Plug pin of a mains timer relay. It joins one internal lead to a contact of the socket. Datum: rear face of the plastic base, z positive into the timer, mm.

- Socket: diameter 2.36, reaching z -10, with a rounded tip.
- Base: hole of diameter 2.3 from z 1.0 to 3.4, with a 3.4 counterbore from z 0 to 1.0. Inside, on the face at z 3.4, a rib 1.6 high, 1 thick and 5 long stands between each pin and the next. Neighbouring pins are 5.37 away, centre to centre; keep about 3 along the surface between them.
- Must not shift either way, or turn, when plugged and unplugged.
- Lead: stranded, 1.35 across its insulation, with a tinned core of 1.0. It comes from inside, where no tool can reach once the board is in place.
- Joints can be made only by dipping from outside.
- 5 A continuous, air inside up to 85 C.
- 1.1 million a year.

The joint can be reached only at the tip, so the pin is a tube and the lead runs right through it. A 1.6 mm bore takes the insulation. It narrows through a short cone to a 1.2 mm hole, 2 mm long, which leads in the core, stops the insulation and holds the solder.

The section left is π/4 x (2.36² - 1.6²) = 2.4 mm², or 2.1 A/mm² at 5 A.

At over a million a year, cold heading wastes little metal, and C260 brass is ductile enough for the deep cup. The pin is nickel-plated.

A collar, 3.3 mm across, seats in the counterbore against a push from the socket. It lies 0.5 mm below the surface, which keeps about 3 mm of path to the next pin. Inside, the flares are only 2.27 mm apart, but the base's ribs lengthen the path there to about 4 mm. A 3.1 mm flare inside holds against a pull, and its rounded mouth guides the lead. It can't pass the 2.3 mm hole, so the pin is headed with a straight end, pressed in from outside and only then flared; the end must stand about 0.9 mm out of the hole to fill the flare. The shank is knurled and pressed into the 2.3 mm hole, so it cannot turn.

The part in build123d (millimetres):

```python
"""Pin, drawn as it sits in the base, already flared; the knurl, from z 1.0 to 3.4, is not drawn."""

from build123d import *

UP = (Align.CENTER, Align.CENTER, Align.MIN)
DOWN = (Align.CENTER, Align.CENTER, Align.MAX)
PIN_D = 2.36
PIN_L = 10
PIN_BORE = 1.6
PIN_TIP_R = 0.45
FLARE_D = 3.1
FLARE_H = 0.4
TIP_HOLE, TIP_LAND, TIP_CONE = 1.2, 2, 0.5  # the core is soldered in the tip's hole; the cone leads it in and stops the insulation
PIN_COLLAR_D, PIN_COLLAR_T, PIN_SEAT, PIN_GRIP = 3.3, 0.5, 1, 2.4  # the collar is sunk, to keep 3 of creepage from pin to pin

with BuildPart() as pin:
    with Locations((0, 0, PIN_SEAT + PIN_GRIP)):
        Cylinder(PIN_D / 2, PIN_L + PIN_SEAT + PIN_GRIP, align=DOWN)
        Cylinder(FLARE_D / 2, FLARE_H, align=UP)
    fillet(pin.edges().sort_by(Axis.Z)[0], PIN_TIP_R)
    with Locations((0, 0, PIN_SEAT)):
        Cylinder(PIN_COLLAR_D / 2, PIN_COLLAR_T, align=DOWN)
    Hole(TIP_HOLE / 2)
    with Locations((0, 0, TIP_LAND + TIP_CONE - PIN_L)):
        Cylinder(PIN_BORE / 2, 2 * PIN_L, align=UP, mode=Mode.SUBTRACT)
        Cone(TIP_HOLE / 2, PIN_BORE / 2, TIP_CONE, align=DOWN, mode=Mode.SUBTRACT)
    fillet(pin.edges().group_by(Axis.Z)[-1].sort_by(SortBy.RADIUS)[0], FLARE_H)  # leads the wire in

result = pin.part
```
